Two screws fix a plug-in card's front panel to its rack. When the card comes out, they must stay with it. This part keeps one screw captive.

Datum: the screw's axis at the panel's front face; sizes in mm.

- The panel is 2.5 thick. Its hole is 4.0 in diameter with a 4.4 mouth, and opens to 4.3 over the last 0.9.
- The screw is 10 long under a slotted head, 4.7 wide and 1.6 high. Its neck is 1.7 in diameter for 6.5, then M2.5 thread for 3.5.
- Tightened, it must reach at least 5 past the panel's back.
- Loosened, it must not stand out behind the panel.
- A handle's side is 5.7 from the axis.
- It goes in from the front, without tools behind the panel.
- Needed: 1,000 a year, for indoor use at 10 to 50 °C.

The length comes from the screw's two positions. With its head seated 2.1 mm ahead of the panel, the screw reaches 10 - 2.1 - 2.5 = 5.4 mm past the back. Drawn out by the same 5.4 mm, its tip is level with the back, and the whole 3.5 mm thread must hide inside. So a 2.8 mm bore runs 3.5 mm up from the inner end.

Above it, a floor 1 mm thick has an M2.5 thread. The screw is turned through once, then its neck runs free and the thread can't slip back out. A 5 mm cup, 1.2 mm deep, surrounds the head.

It is turned from acetal, which is springy enough for a snap fit and cuts a clean thread. The 4.06 mm shank grips the 4.0 mm hole. A 4.2 mm barb, tapered to 3.8 mm at its tip, opens 0.1 mm past the step in the panel. The 6 mm collar stops on the face.

CAD program (CadQuery, mm):

```python
"""Sleeve."""

import cadquery as cq

M25 = 2.5
SLEEVE_SEAT = 4
SLEEVE_D, SLEEVE_H, SLEEVE_CUP, SLEEVE_FLOOR = 6, 3.3, 5, 2.1
SLEEVE_SHANK, SLEEVE_L, SLEEVE_BORE, SLEEVE_BORE_L = SLEEVE_SEAT + 0.06, 2.4, 2.8, 3.5
BARB_D, BARB_AT, BARB_LAND, BARB_TIP_D = 4.2, 1.7, 0.2, 3.8

barb = (
    cq.Workplane("XZ")
    .polyline([(0, -BARB_AT), (0, -SLEEVE_L), (BARB_TIP_D / 2, -SLEEVE_L), (BARB_D / 2, -BARB_AT - BARB_LAND),
               (BARB_D / 2, -BARB_AT)])
    .close()
    .revolve(360, (0, 0, 0), (0, 1, 0))
)

sleeve = (
    cq.Workplane("XY")
    .circle(SLEEVE_D / 2).extrude(SLEEVE_H)
    .faces("<Z").workplane().circle(SLEEVE_SHANK / 2).extrude(BARB_AT)
    .union(barb)
    # the loosened screw's whole thread draws back into this bore
    .faces("<Z").workplane().hole(SLEEVE_BORE, SLEEVE_BORE_L)
    # the thread in the floor keeps the screw captive
    .faces(">Z").workplane().cboreHole(M25, SLEEVE_CUP, SLEEVE_H - SLEEVE_FLOOR)
)

result = sleeve
```
